A cylinder traps air at the end of its stroke and lets it out through a small passage. This part sets how fast. It sits in a stepped hole in the cap.

Depths from the cap's outer face:
- M6 x 0.5 thread down to 7 mm
- smooth bore of 4.8 mm from 8 to 14.5, its mouth opened to 5.3 mm by a lead at 30° to the axis
- then a 2.5 mm hole with a sharp edge, which the part must be able to shut

The trapped air enters the side of the smooth bore at 13.3 mm. The setting must be fine, be made with a hex key from outside, and be locked by a thin nut, 2 mm high. No air may leak out along the thread at 9 bar. The part may stand up to 4 mm out of the face. We make 12,000 a year.

Fine setting calls for a slow taper. The tip grows from 1 to 3 mm over 3.5 mm of length, so one turn of 0.5 mm changes the diameter at the edge by only 0.29 mm. As set, the tip reaches 16.5 mm deep, and 1.25 turns further in the cone closes the 2.5 mm hole.

Above the cone a 3 mm stem leaves room for the air coming in from the side. Then comes a 4.7 mm body with a groove for a 3 x 1 O-ring, which seals in the smooth bore before the air can reach the thread.

The M6 x 0.5 thread runs to the top, 3 mm out of the face, so the lock nut has full thread and 1 mm to spare. The key fits a 2.5 mm hexagon socket, 2.5 deep.

It is turned from C360 brass, which cuts cleanly at these small diameters. The socket is broached and the part chrome plated.

CAD program (CadQuery, mm):

```python
"""Cushion needle. z is the height over the cylinder's axis; the cap's outer face lies at z = 22.5, and depths run down from there."""

import math
import cadquery as cq

# heights from the cylinder's axis
d, top, thread_end = 6, 25.5, 16.5
body_d, body_end = 4.7, 10.5
groove_d, groove, groove_at = 3.15, 1.3, 11.7
stem_d, stem_end = 3, 9.5
tip_d, tip = 1, 6
socket, socket_depth, pilot_depth = 2.5, 2.5, 3.3


def half_section(points):
    """The half section (radius, z) of a round piece."""
    return cq.Workplane("XZ").polyline(points).close()


def ring_groove(d, outside, z, width):
    return half_section([(d / 2, z), (outside / 2, z), (outside / 2, z + width), (d / 2, z + width)])


needle = half_section([
    (0, tip), (tip_d / 2, tip), (stem_d / 2, stem_end), (stem_d / 2, body_end), (body_d / 2, body_end),
    (body_d / 2, thread_end - 0.5), (d / 2, thread_end), (d / 2, top), (0, top),
]).revolve(360, (0, 0), (0, 1))
needle = needle.cut(ring_groove(groove_d, d, groove_at, groove).revolve(360, (0, 0), (0, 1)))

socket_corners = (socket + 0.04) / math.cos(math.pi / 6)
needle = needle.cut(cq.Workplane("XY", origin=(0, 0, top)).polygon(6, socket_corners).extrude(-socket_depth))
needle = needle.cut(cq.Workplane("XY", origin=(0, 0, top)).circle(socket / 2).extrude(-pilot_depth))

result = needle
```
